A small cable chain follows a hand-set sensor up and down a wrapper's mast. Its fixed end needs a holder on the mast's front.

Measure sideways from the mast's middle, outward from its front face, and up from the floor.
- The mast is 4 mm steel and may be drilled and tapped. Its face is flat to 42 mm from the middle.
- The chain's last link has a side face at 22.5 mm, looking away from the middle. It has two M3 threads at 14 mm outward, at heights of 1,318 and 1,332 mm.
- The link spans 4 to 24 mm outward. Its lead goes on upward from 1,340 mm.
- A guard moves with the sensor and passes the link. Its front plate runs 28 mm outward. Its side plate runs 30 to 32 mm from the middle and reaches in to 14 mm outward.

The chain weighs 130 g and pulls with about 10 N when the sensor is moved. Both joints must be reachable with a hex key from outside. Indoors; one per machine, 150 a year.

The link's face stands square to the mast, so an angle joins them. At 10 N, 2 mm S235 is ample; it is laser cut with its holes, folded once and powder coated.

One leg lies on the mast from 22.5 to 42 mm, where the flat ends. The other stands 22 mm out along the link's face and covers its threads. The piece is 38 mm high, from 1,305 to 1,343 mm, which takes in both pairs of holes.

Two 4.5 mm holes for M4 screws lie 35 mm from the middle. That is 10.5 mm from the upright leg, so a button head and its key have room. Two 3.4 mm holes match the link's M3 threads, and their heads sit on the open side of the angle. With two screws in each leg, neither the foot nor the link can turn. The guard passes 6 mm in front of the upright leg, and 3.8 mm beside the M3 screws if these have button heads, 1.65 mm high.

The model, in CadQuery:

```python
"""Drag foot. An angle on the mast's front face that holds the drag chain's fixed end.

X = 0 is the mast's middle and Y = 0 its front face, with -Y outward. Z = 0 is the foot's lower edge, 1,305 mm above the floor.
"""

import cadquery as cq

CLEAR = {3: 3.4, 4: 4.5, 5: 5.5, 6: 6.6, 8: 9, 10: 11, 12: 13}
MAST_D = 110
MAST_Y = 25
MAST_FRONT = MAST_Y - MAST_D / 2
DRAG_X = -20
DRAG_Y = -44
DRAG_R = 35
DRAG_SECTION = (15, 20)
DRAG_FIXED_Z = 1340
DRAG_END_HOLES = (8, 22)
DRAG_FOOT_T = 2
DRAG_FOOT_X = (DRAG_X + DRAG_R + DRAG_SECTION[0] / 2, 42)
DRAG_FOOT_Z = (1305, 1343)
DRAG_FOOT_SCREWS = [(35, 1334), (35, 1314)]


def folded(right, left, end, t):
    """The section of a folded sheet, from (right, 0) round the corner at (left, 0) to (left, end). The bend has an inner radius of t."""
    return (
        cq.Workplane("XY")
        .moveTo(right, 0)
        .lineTo(left + 2 * t, 0)
        .tangentArcPoint((left, -2 * t), relative=False)
        .lineTo(left, end)
        .lineTo(left + t, end)
        .lineTo(left + t, -2 * t)
        .tangentArcPoint((left + 2 * t, -t), relative=False)
        .lineTo(right, -t)
        .close()
    )


DRAG_LINK_Z = [DRAG_FIXED_Z - down for down in DRAG_END_HOLES]

(left, right), (low, high), out = DRAG_FOOT_X, DRAG_FOOT_Z, DRAG_Y - MAST_FRONT
foot = folded(right, left, out - 8, DRAG_FOOT_T).extrude(high - low)
foot = foot.cut(
    cq.Workplane("XZ")
    .pushPoints([(x, z - low) for x, z in DRAG_FOOT_SCREWS])
    .circle(CLEAR[4] / 2)
    .extrude(DRAG_FOOT_T)
)
foot = foot.cut(
    cq.Workplane("YZ")
    .workplane(offset=left)
    .pushPoints([(out, z - low) for z in DRAG_LINK_Z])
    .circle(CLEAR[3] / 2)
    .extrude(DRAG_FOOT_T)
)

result = foot
```
